- Cross wall behind a slide stainer's plastic fascia; it ties both side frames. 200 a year.
- Datum, mm: x from the middle, y back from the fascia's face, z from the bench.
- Side frames: inner faces x ±478; M4 screws at y 36, z 140 and 309.
- Base plate: underside z 66; M4 threads at y 38, x −400, −130, 150, 420.
- Fascia: M4 bosses end at y 22: z 110, x ±456, 10.5, 227.5; z 300, x −190, 120, 456; z 230, x −456. Its sill is at z 330.
- Must pass: drawers 190 wide, z 76–220, x −98, 119, 336; racks, x −427 to −231, z 188–254; tank 140 wide, z 76–162, x −329.
- Door magnets grip at y 22, x −419 and −239, z 82 and 170.
- Power button: 15 clear round x −468, z 282. Beside it the lead of the lamps' panel, 3 thick, passes at x −443, z 288.
- Magnetic hood switch: M3 screws x −411, −389, z 321; no steel in the sill within 35 of x −400.
- The hood rests 40 N on the fascia.

The door's magnets need steel to grip, so I take 2 mm DC01, laser-cut, bent and powder-coated. A laser cuts all the openings in one pass without tooling.

The wall is a channel open to the rear, from z 64 to 330 and 23 mm deep. Its lower flange goes under the base plate, and its upper one carries the fascia's sill on at the same height. The flanges stiffen a wall that is mostly holes: only 21 mm stands between two drawer openings. Those are 196 wide, which leaves a drawer 3 mm at each side.

End flanges meet the side frames. Two millimetres hold under three turns of M4, so the flanges get clinch nuts, and so do the switch's M3 screws.

A slot from the left end clears the power button. A notch 70 wide takes the steel out of the sill beside the hood's switch.

The part in build123d (millimetres):

```python
"""Front frame."""

import math
from functools import cache
from build123d import *

def both(half, middle=0):
    return middle - half, middle + half


def grid(us, vs):
    return [(u, v) for v in vs for u in us]


def row(first, pitch, count):
    return [first + k * pitch for k in range(count)]


CLEAR = {2.5: 2.9, 3: 3.4, 4: 4.5, 5: 5.5, 6: 6.6, 8: 9}
CLINCH = {3: (4.2, 6.3, 1.5), 4: (5.4, 7.9, 2)}  # self-clinching nuts: hole, body, height
GUARD_SLOTS = grid(both(11), [0])
X_OUT = 525
X_IN = 478
SILL = 330
FASCIA_DEPTH = 22
SILL_DEPTH = 45
BAY_PITCH = 217
BAYS = row(-98, BAY_PITCH, 3)
BAY_OPENING = 196
BAY_Z = (74, 254)
LANE_PITCH = 50
LANES = row(-404, LANE_PITCH, 4)
LANE_MIDDLE = sum(LANES) / 4
RACK_OPENING, DOOR_Z, RACK_TOP = both(101, LANE_MIDDLE), (66, 186), 258
SERVICE_OPENING = (both(80, LANE_MIDDLE), (76, 172))
POWER_BUTTON = (-468, 282)
BUTTON_ROOM = 15
FASCIA_BOSSES = grid((-456, BAYS[0] + BAY_PITCH / 2, BAYS[1] + BAY_PITCH / 2, 456), [110]) + grid((-190, 120, 456), [300]) + [(-456, 230)]
SHEET = 2
FLOOR_Z = (66, 76)
FLOOR = FLOOR_Z[1]
WALL_X = X_IN - 2 * SHEET  # where the bend of an end flange begins
FLANGE = 22
FRONT_FLOOR_SCREWS = grid((-400, -130, 150, 420), [38])
FRONT_SIDE_SCREWS = grid([FASCIA_DEPTH + 14], (140, 309))
GROMMET = 18
FRONT_PORT = (-452, 285)
HOOD_GUARD_X, HOOD_MAGNET_Z, HOOD_SWITCH_Z = -400, 339, 321  # one over the other across a gap of 5, where the switch closes surely up to 8
HOOD_MAGNET_SCREWS, HOOD_SWITCH_SCREWS = ([(HOOD_GUARD_X + u, z) for u, _ in GUARD_SLOTS] for z in (HOOD_MAGNET_Z, HOOD_SWITCH_Z))
SILL_NOTCH = both(35, HOOD_GUARD_X)  # here a plastic holder stands in for the steel sill
CUT = Mode.SUBTRACT
WAY = {"X": (1, 0, 0), "Y": (0, 1, 0), "Z": (0, 0, 1)}


def across(axis, at):
    """The sketch plane square to an axis. Its two coordinates are the other two axes, in the order x, y, z."""
    return {"X": Plane.YZ.offset(at), "Y": Plane.XZ.offset(-at), "Z": Plane.XY.offset(at)}[axis]


def outline(corners):
    """A sketch through the corners (u, v); a third number rounds that corner."""
    with BuildSketch() as sketch:
        with BuildLine():
            Polyline(*[c[:2] for c in corners], close=True)
        make_face()
        for u, v, radius in (c for c in corners if len(c) > 2 and c[2]):
            fillet(sketch.vertices().sort_by_distance((u, v, 0))[0], radius)
    return sketch.sketch


def oblongs(centres, width, height, radius=0, turn=0):
    """A sketch of like rectangles, with round corners or round ends."""
    with BuildSketch() as sketch:
        with Locations(*centres):
            if 2 * radius >= min(width, height):
                SlotOverall(max(width, height), min(width, height), rotation=turn + 90 * (height > width))
            elif radius:
                RectangleRounded(width, height, radius, rotation=turn)
            else:
                Rectangle(width, height, rotation=turn)
    return sketch.sketch


def pad(axis, span, sketch, mode=Mode.ADD, draft=0):
    """Extrudes a sketch along an axis from span[0] to span[1]; with draft it narrows on the way."""
    way = Vector(WAY[axis]) * math.copysign(1, span[1] - span[0])
    faces = [f if f.normal_at().dot(way) > 0 else -f for f in (across(axis, span[0]) * sketch).faces()]
    extrude(faces, amount=abs(span[1] - span[0]), dir=way, taper=draft, mode=mode)


def block(x, y, z, mode=Mode.ADD, radius=0, axis="Z", draft=0):
    """A rectangle extruded along an axis, between the limits x, y and z."""
    span, u, v = {"X": (x, y, z), "Y": (y, x, z), "Z": (z, x, y)}[axis]
    pad(axis, span, oblongs([(sum(u) / 2, sum(v) / 2)], abs(u[1] - u[0]), abs(v[1] - v[0]), radius), mode, draft)


def boss(axis, span, centres, diameter, mode=Mode.ADD, draft=0):
    with BuildSketch() as sketch:
        with Locations(*centres):
            Circle(diameter / 2)
    pad(axis, span, sketch.sketch, mode, draft)


def drill(axis, span, centres, diameter):
    boss(axis, span, centres, diameter, CUT)


def folded(corners, thickness, radius=None):
    """The section of a bent sheet whose left face runs through the corners; the metal lies to the right of them."""
    radius, points = radius or thickness, [Vector(c[:2]) for c in corners]
    ways = [(b - a).normalized() for a, b in zip(points, points[1:])]
    left, right = [], []
    for k, point in enumerate(points):
        before, after = ways[max(k - 1, 0)], ways[min(k, len(ways) - 1)]
        inner = corners[k][2] if len(corners[k]) > 2 else radius
        turn = before.cross(after).Z
        radii = (0, 0) if abs(turn) < 1e-9 else (inner, inner + thickness) if turn > 0 else (inner + thickness, inner)
        other = point + (before + after).cross(Vector(0, 0, 1)) * thickness / (1 + before.dot(after))
        left.append((point.X, point.Y, radii[0]))
        right.append((other.X, other.Y, radii[1]))
    return outline(left + right[::-1])


def end_flanges(face, way, span, screws, axis="Z"):
    """Flanges with clinch nuts, bent about the axis at both ends of a cross wall or shelf whose outer face lies at face; they point toward way."""
    for side in (-1, 1):
        corners = [(side * (WALL_X - 1), face), (side * X_IN, face), (side * X_IN, face + way * (FLANGE + SHEET))]
        pad(axis, span, folded(corners[:: -side * way], SHEET))
        drill("X", (side * X_IN, side * (X_IN - SHEET)), screws, CLINCH[4][0])


@cache
def make_front_frame():
    through, under = (FASCIA_DEPTH, FASCIA_DEPTH + SHEET), FLOOR_Z[0] - SHEET
    with BuildPart() as frame:
        pad("X", both(WALL_X), folded([(SILL_DEPTH, under), (FASCIA_DEPTH, under), (FASCIA_DEPTH, SILL), (SILL_DEPTH, SILL)], SHEET))
        end_flanges(FASCIA_DEPTH, 1, (FLOOR + 10, SILL - 10), FRONT_SIDE_SCREWS)
        pad("Y", through, oblongs(grid(BAYS, [(FLOOR + BAY_Z[1]) / 2 + 1]), BAY_OPENING, BAY_Z[1] - FLOOR + 2, 4), CUT)
        block(RACK_OPENING, through, (DOOR_Z[1], RACK_TOP), CUT, radius=4, axis="Y")
        block(SERVICE_OPENING[0], through, SERVICE_OPENING[1], CUT, radius=8, axis="Y")
        drill("Y", through, FASCIA_BOSSES, CLEAR[4])
        block((-X_OUT, FRONT_PORT[0] + GROMMET), (FASCIA_DEPTH, SILL_DEPTH + SHEET), both(BUTTON_ROOM, POWER_BUTTON[1]), CUT, radius=4, axis="Y")  # the power button, and the panel's lead
        drill("Z", (under, FLOOR_Z[0]), FRONT_FLOOR_SCREWS, CLEAR[4])
        block(SILL_NOTCH, (FASCIA_DEPTH, SILL_DEPTH), (SILL - 2 * SHEET, SILL), CUT)
        drill("Y", through, HOOD_SWITCH_SCREWS, CLINCH[3][0])
    return frame.part


result = make_front_frame()
```
